Loose copper contacts get tipped into a vibrating feeder bowl, up to 3 kg at a time. Some would sit in the middle for ever. I need a piece that sends them outwards to the ledge at the wall, where they start to climb.

Datum is the top of the bowl's flat floor, on its axis. A hub 36 mm across stands there, 12 mm high. An M10 bolt comes down through your part and the hub, and clamps both. Three M6 button heads, 10.5 mm across and 3.3 mm high, sit on the floor at 45 mm radius and must be covered. The ledge's inner edge is at 90 mm radius. A contact is 28 x 10 mm, with a foot 1.2 mm thick, and must not slip under the rim.

The bowl twists 0.2° each way at 100 Hz. 40 a year.

A shallow cone sheds contacts on every side and can be spun from one disc, with no die. I use 2 mm stainless 304, lined afterwards like the rest of the bowl.

The flat top rests on the hub at 12 mm. It is wider than the hub, so the M10 bolt clamps flat metal through an 11 mm hole. From about 24 mm radius the cone falls at 15° to the floor at 70 mm. A gentle bend with an 8 mm inside radius joins the two.

The rim comes down to within a few hundredths of a millimetre of the floor, so a 1.2 mm foot can't get under it. It also leaves 20 mm of flat floor before the ledge's inner edge.

Over the M6 heads the underside is still more than 5 mm up, so they stay at least 1.8 mm clear.

The part in CadQuery (millimetres):

```python
"""Bowl cone."""

import math
import cadquery as cq

BOWL_T = 2
PAN_BEND = 8
CONE_R = 70
CONE_TOP_R = 24
HUB_H = 12
BOWL_HOLE = 11

SLOPE = math.atan2(HUB_H, CONE_R - CONE_TOP_R)
BEND_X = CONE_TOP_R - (PAN_BEND + BOWL_T / 2) * math.tan(SLOPE / 2)
BEND_Z = HUB_H - PAN_BEND


def on_bend(r, angle):
    """A point of the bend, at this angle from the vertical."""
    return BEND_X + r * math.sin(angle), BEND_Z + r * math.cos(angle)


def on_rim(side):
    """A corner of the rim, at this distance from the middle of the sheet."""
    return CONE_R + side * math.sin(SLOPE), BOWL_T / 2 + side * math.cos(SLOPE)


result = (
    cq.Workplane("XZ")
    .moveTo(BOWL_HOLE / 2, HUB_H)
    .lineTo(*on_bend(PAN_BEND, 0))
    .threePointArc(on_bend(PAN_BEND, SLOPE / 2), on_bend(PAN_BEND, SLOPE))
    .lineTo(*on_rim(-BOWL_T / 2))
    .lineTo(*on_rim(BOWL_T / 2))
    .lineTo(*on_bend(PAN_BEND + BOWL_T, SLOPE))
    .threePointArc(on_bend(PAN_BEND + BOWL_T, SLOPE / 2), on_bend(PAN_BEND + BOWL_T, 0))
    .lineTo(BOWL_HOLE / 2, HUB_H + BOWL_T)
    .close()
    .revolve(360, (0, 0, 0), (0, 1, 0))
)
```
